A toy's gearmotor hangs under a flat deck, and this piece holds it up there. From the output shaft's axis, the deck's underside is 13.1 mm up. The gearbox is 18.8 mm wide and 22.5 mm high, centred on the shaft, and lies 2° nose down. On its right side a peg, 4 mm across and 2 mm high, stands 11 mm behind the shaft and practically level with it. Foam above the gearbox presses it down with 15 N.

Two M3 screws with 5.6 mm heads come from below, 14 mm behind the shaft and 29.5 mm apart, with their nuts on the deck. The deck is 37 mm wide here, and legs swing past 20.5 mm from the centre line. At worst the deck tilts 4° nose up and the table, measured square to the deck, is 17.5 mm below the shaft's axis at the shaft and 16 mm below it 21 mm further back. The yearly need is 200.

A hat section answers this: a floor under the gearbox, a wall on each side and two ears that lie flat on the deck, so the screws tighten on solid material. It is printed in PETG standing on its end, so the layers run round the gearbox and the foam's push pulls along them, not across.

The walls are 2 mm thick with 0.15 mm of play to the gearbox. The floor is 1.5 mm in the middle and slopes 2° inside to follow the gearbox. Its underside is 12.3 mm below the shaft, 3.7 mm off the table.

Each wall has two slots 4.5 mm wide, open at the top. The front one slips over the peg as the clamp goes up and holds the gearbox fore and aft within 0.25 mm. The posts that remain add up to 20 mm², so 15 N pulls them with 0.75 MPa. It bends them more: half of it, 4.2 mm inboard of the screw, makes 31.5 N mm at most, and on one wall's 5 mm of posts, 2 mm thick, that is 9.5 MPa. Together they come to about 10 MPa, and PETG yields near 45 MPa. The root under each ear is rounded to only 0.4 mm, where the screw head's edge just reaches.

The model, in CadQuery:

```python
"""Motor clamp. Hat section round the gearbox, with x to the left, y to the tail and z up. The origin is level with the shaft's axis, but y = 0 at the screws, 14 mm behind it. The ears lie flat on the deck, here called chassis."""

from math import cos, radians, tan
import cadquery as cq

M3_HOLE = 3.4
BUTTON_H = 1.65
BOX_T, BOX_H = 18.8, 22.5
PEG_X = 11
CHASSIS_Z = BOX_H / 2 + BUTTON_H + 0.2  # underside
GEARBOX_DIP = 2
THORAX_W = 37
LEAD_IN = 0.3
CLAMP_Y, CLAMP_L, CLAMP_WALL, CLAMP_FLOOR = 14, 14, 2, 1.5
CLAMP_PLAY = 0.15  # beside the gearbox
CLAMP_SCREW_PITCH = 29.5
CLAMP_SLOT_W, CLAMP_SLOT_END = 4.5, -2.5
CLAMP_SLOT_PITCH = 2 * (CLAMP_Y - PEG_X)  # the front slot takes the gearbox's peg
CLAMP_R, CLAMP_ROOT_R, CLAMP_EAR = 0.8, 0.4, 2.5
ON_FLOOR = (True, True, False)

inner = BOX_T / 2 + CLAMP_PLAY
outer = inner + CLAMP_WALL
seat = CLAMP_Y * tan(radians(GEARBOX_DIP)) - BOX_H / 2 / cos(radians(GEARBOX_DIP))
under_ears = CHASSIS_Z - CLAMP_WALL

ears = cq.Workplane("XY", origin=(0, 0, under_ears)).box(THORAX_W, CLAMP_L, CLAMP_WALL, centered=ON_FLOOR)
clamp = (
    cq.Workplane("XY", origin=(0, 0, seat - CLAMP_FLOOR))
    .box(2 * outer, CLAMP_L, CLAMP_FLOOR - seat + CHASSIS_Z, centered=ON_FLOOR)
    .union(ears)
    .edges("|Y")
    .edges(cq.selectors.BoxSelector((-outer - 0.1, -1, under_ears - 0.1), (outer + 0.1, 1, under_ears + 0.1)))
    .fillet(CLAMP_ROOT_R)
    .edges("|Y and (<Z or <X or >X)")
    .fillet(CLAMP_R)
)

plan = cq.Workplane("XY").box(THORAX_W, CLAMP_L, 2 * BOX_H).edges("|Z").chamfer(CLAMP_EAR)
clamp = clamp.intersect(plan)

# the floor follows the gearbox
gearbox = (
    cq.Workplane("XY")
    .box(2 * inner, 2 * CLAMP_L, 2 * BOX_H, centered=ON_FLOOR)
    .rotate((0, 0, 0), (1, 0, 0), GEARBOX_DIP)
    .translate((0, 0, seat))
)
clamp = (
    clamp.cut(gearbox)
    .edges("|Y")
    .edges(cq.selectors.BoxSelector((-inner - 0.1, -1, CHASSIS_Z - 0.1), (inner + 0.1, 1, CHASSIS_Z + 0.1)))
    .chamfer(LEAD_IN)
)

slots = (
    cq.Workplane("XY", origin=(0, 0, CLAMP_SLOT_END))
    .rarray(1, CLAMP_SLOT_PITCH, 1, 2)
    .rect(2 * outer, CLAMP_SLOT_W)
    .extrude(BOX_H)
)
clamp = (
    clamp.cut(slots)
    .faces(">Z")
    .workplane(origin=(0, 0, CHASSIS_Z))
    .rarray(CLAMP_SCREW_PITCH, 1, 2, 1)
    .hole(M3_HOLE, 2 * CLAMP_WALL)
)

result = clamp
```
